A cabinet's rain cover is a shallow box, open below. Two identical pieces, joined end to end, form its wall; design that piece.

- The cover's top plate is 390 x 300 mm with 12 mm corner radii. The finished wall follows its edge all round.
- A frame of 386 x 296 mm with 10 mm corners fits inside the wall.
- From its lower edge to the underside of the top plate the wall measures 58 mm.
- Outdoors in driven rain, in plain view. Joints must be easy to close and to dress smooth.
- 2,000 pieces a year.

The question is where the two joints go. Two L-shaped pieces, with one bend each, would meet at two corners. Their flat ends would make a square edge there, where the top plate has a 12 mm radius. I make each piece a U instead: one 390 mm face with two legs reaching 150 mm, half the cover's depth. The joints then lie in the middle of the flat short sides, where a straight weld is easy to run and to grind flush.

The U is a laser-cut strip of 2 mm DC01, 58 mm wide, with two bends. The gap between top plate and frame fixes the thickness. An inside radius of 10 mm gives 12 mm outside, so the wall meets both neighbours round the corner. As the two pieces are the same, there is one blank and one bending program. Powder coat follows once the cover is welded.

CAD program (OpenSCAD, mm):

```openscad
// Cover rim.

$fn = 96;

WIDTH = 390;
COVER_H = 60;
CORNER_R = 12;
DEPTH = 300;
SHEET = 2;
RIM_H = COVER_H - SHEET;

eps = 0.01;

// Rectangle from y = 0 to depth, centred on x, with its two front corners rounded
module outline(width, depth, r) {
    hull() {
        for (side = [-1, 1])
            translate([side * (width / 2 - r), r])
                circle(r = r);
        translate([-width / 2, r])
            square([width, depth - r]);
    }
}

module inside() {
    translate([0, SHEET])
        outline(WIDTH - 2 * SHEET, DEPTH / 2 - SHEET + eps, CORNER_R - SHEET);
}

linear_extrude(height = RIM_H)
    difference() {
        outline(WIDTH, DEPTH / 2, CORNER_R);
        inside();
    }
```
